The piston of a gripper's air cylinder runs in a 45 mm bore at up to 8 bar, sealed by a 41 x 2 O-ring, and a separate stem guides it. Take the face that meets the open stop as datum: that stop is a boss 24 across, 1.5 high with 45° sides, and the shut stop is a flat cover 14.5 from the boss, with 7 mm of travel wanted between. The stem is 17.97 across with a flat 8.2 from its axis that faces 90, 210 or 330°, shoulders at 1, continues at 15.17 with a 13 x 1 O-ring that seals in the piston's bore, and ends at 7.3 in a thread for a nut 28 across and 4 thick. Outside the bore, magnetic switches sit at 47 and 133° and read 5 x 4 mm magnets; the stem may be fitted in any of three positions 120° apart. 600 a year, 5 to 90 °C.

Magnets inside the piston must be read through its rim, so it is non-magnetic 303 stainless, turned, with milled pockets.

Stops 14.5 apart and 7 of travel fix the hub at 7.5 high. The rim is only 5.7 high and 44.6 across, so the seal alone touches the bore. Its groove, 41.5 across, squeezes the ring by 12.5%. A dish 1 deep takes the boss. At the back a raised ring, 28.5 to 32 across and 0.3 high, meets the cover, so air can get behind the piston at once.

A pocket with a flat receives the stem's shoulder and fixes the angle. The nut sinks into a 28.5 recess whose floor is at 3.3, which leaves 2.3 of metal clamped. Six magnet pockets at radius 17.5 form three pairs, so one pair faces the switches in each stem position. The wall to the seal groove is down to 0.7 there.

The model, in FreeCAD:

```python
"""Piston. Origin in the floor of its dish; the cover lies toward +z."""

import math

import FreeCAD as App
import Part
from FreeCAD import Vector

SIDE_ANGLES = (270, 30, 150)  # three directions 120 degrees apart, with a magnet on either side of each
LEAD = 0.3  # lead-in of fits
TRAVEL = 7
JOINT_Z = 35
BOSS_Z = 19.5
SWITCH_SPREAD = 17  # from 30 and 150 degrees to the switches at 47 and 133
SPIGOT_H = 1
PILOT_D = 15.2
CLOCK_R, CLOCK_H, CLOCK_PLAY = 8.2, 1, 0.1  # the flat that keeps the magnets under the switches
PISTON_D, PISTON_RIM_H, PISTON_CHAMFER = 44.6, 5.7, 0.5  # the stem guides it, and only its seal touches the bore
PISTON_HUB_H = JOINT_Z - SPIGOT_H - BOSS_Z - TRAVEL
DISH_D, DISH_H = 25.4, 1
BACK_D, STOP_RING_D, STOP_RING_H = 37, 32, 0.3  # air gets behind the piston when it rests on the cover
PISTON_GROOVE_D, PISTON_GROOVE_W = 41.5, 2.65
CLOCK_POCKET_D, CLOCK_CORNER = 18.4, 2
NUT_SEAT_D, NUT_SEAT_H = 28.5, 3.3  # the seat's floor lies this far behind the dish
MAGNET_R = 17.5
MAGNET_POCKET_D = 5.1
MAGNET_POCKET_H = 4.1
MAGNET_ANGLES = [side + turn for side in SIDE_ANGLES for turn in (-SWITCH_SPREAD, SWITCH_SPREAD)]  # a pair faces the switches in each of the stem's three positions


def polar(radius, angle, z=0):
    return Vector(radius * math.cos(math.radians(angle)), radius * math.sin(math.radians(angle)), z)


def turned(profile):
    """A solid of revolution about z from (radius, z) corners."""
    points = [Vector(r, 0, z) for r, z in profile]
    face = Part.Face(Part.makePolygon(points + points[:1]))
    return face.revolve(Vector(0, 0, 0), Vector(0, 0, 1), 360)


rim_r, back, relieved = PISTON_D / 2, PISTON_RIM_H - DISH_H, PISTON_HUB_H - STOP_RING_H
groove = (PISTON_RIM_H - PISTON_GROOVE_W) / 2 - DISH_H
piston = turned([
    (PILOT_D / 2, 0), (DISH_D / 2, 0), (DISH_D / 2 + DISH_H, -DISH_H), (rim_r - PISTON_CHAMFER, -DISH_H), (rim_r, PISTON_CHAMFER - DISH_H),
    (rim_r, groove), (PISTON_GROOVE_D / 2, groove), (PISTON_GROOVE_D / 2, groove + PISTON_GROOVE_W), (rim_r, groove + PISTON_GROOVE_W),
    (rim_r, back - PISTON_CHAMFER), (rim_r - PISTON_CHAMFER, back),
    (BACK_D / 2 + relieved - back, back), (BACK_D / 2, relieved), (STOP_RING_D / 2 + STOP_RING_H, relieved), (STOP_RING_D / 2, PISTON_HUB_H),
    (NUT_SEAT_D / 2, PISTON_HUB_H), (NUT_SEAT_D / 2, NUT_SEAT_H), (PILOT_D / 2, NUT_SEAT_H)])

# Pocket with a flat for the stem's end, and the pilot's lead-in
pocket_r = CLOCK_POCKET_D / 2
flat_y = CLOCK_R + CLOCK_PLAY
corner_y = flat_y - CLOCK_CORNER  # centre of the rounded corner
corner_x = math.sqrt((pocket_r - CLOCK_CORNER) ** 2 - corner_y ** 2)
corner_angle = math.degrees(math.atan2(corner_y, corner_x))
flat_end = Vector(corner_x, flat_y, 0)
corner_mid = Vector(corner_x, corner_y, 0) + polar(CLOCK_CORNER, (90 + corner_angle) / 2)
round_end = polar(pocket_r, corner_angle)
left_flat_end, left_corner_mid, left_round_end = [Vector(-p.x, p.y, 0) for p in (flat_end, corner_mid, round_end)]
pocket = Part.Wire([
    Part.LineSegment(left_flat_end, flat_end).toShape(),
    Part.Arc(flat_end, corner_mid, round_end).toShape(),
    Part.Arc(round_end, Vector(0, -pocket_r, 0), left_round_end).toShape(),
    Part.Arc(left_round_end, left_corner_mid, left_flat_end).toShape()])
piston = piston.cut(Part.Face(pocket).extrude(Vector(0, 0, CLOCK_H)))
piston = piston.cut(Part.makeCone(PILOT_D / 2 + LEAD, PILOT_D / 2, LEAD, Vector(0, 0, CLOCK_H)))

# Magnet pockets
for angle in MAGNET_ANGLES:
    piston = piston.cut(Part.makeCylinder(MAGNET_POCKET_D / 2, MAGNET_POCKET_H, polar(MAGNET_R, angle, -DISH_H)))

result = piston.removeSplitter()
Part.show(result)
```
